- Passes the lift of a water-driven rubber diaphragm to a micrometer spindle. Three per probe positioner, 600 a year.
- Datum: the diaphragm's dry face at mid stroke. The rubber is free inside a 15 mm bore, and its effective diameter must be 14 mm.
- Stroke: 0.2 mm each way, with another 0.2 mm spare at each end.
- A brass ring above has its underside 1.2 mm from the datum. Its 4 mm guide hole runs from there to 5.4 mm.
- The spindle's flat, hardened end, 4 mm across, lies 6.4 mm from the datum.
- In two of the three places the capsule swings against the spindle, by up to 9.3 degrees. The button must not jam or tip.
- Force: up to 16 N along the spindle's axis.
- Greased; the water stays behind the rubber.

The button has a wide face for the rubber and a small hard tip for the spindle. I turn both in one piece, so that disc and stem are square to each other.

The 13 mm disc leaves a 1 mm ring of free rubber inside the 15 mm bore, which puts the effective diameter midway, at 14 mm. At 0.8 mm thick it stays 0.4 mm below the ring, enough for stroke and spare.

The stem is 3.97 mm in the 4 mm guide. Its tip is a dome of 4 mm radius, which covers almost 30 degrees each way, so 9.3 degrees of swing never reaches its edge. The dome's centre lies 2.4 mm above the rubber, inside the guide. The contact force points through that centre and so has little leverage to tip the stem.

A dome on a flat is a small contact: (6 x 16 x 113,000² / (π³ x 4²))^(1/3) gives about 1,350 N/mm². Soft stainless would dent, so the button is 420, hardened and ground.

The model, in build123d:

```python
"""Button."""

from build123d import *

STANDS = (Align.CENTER, Align.CENTER, Align.MIN)
SEAT_Z = 4.6
DIAPHRAGM_T = 0.5
PISTON_D, PISTON_T, BUTTON_D, BUTTON_TIP = 13, 0.8, 4, 11.5  # the centre of the button's dome lies within the guide
BUTTON_STEM = BUTTON_D - 0.03
BUTTON_Z = SEAT_Z + DIAPHRAGM_T

top = BUTTON_TIP - BUTTON_Z
with BuildPart() as button:
    Cylinder(BUTTON_STEM / 2, top, align=STANDS)
    with Locations((0, 0, top - BUTTON_D)):
        Sphere(BUTTON_D, mode=Mode.INTERSECT)
    Cylinder(PISTON_D / 2, PISTON_T, align=STANDS)

result = button.part
```
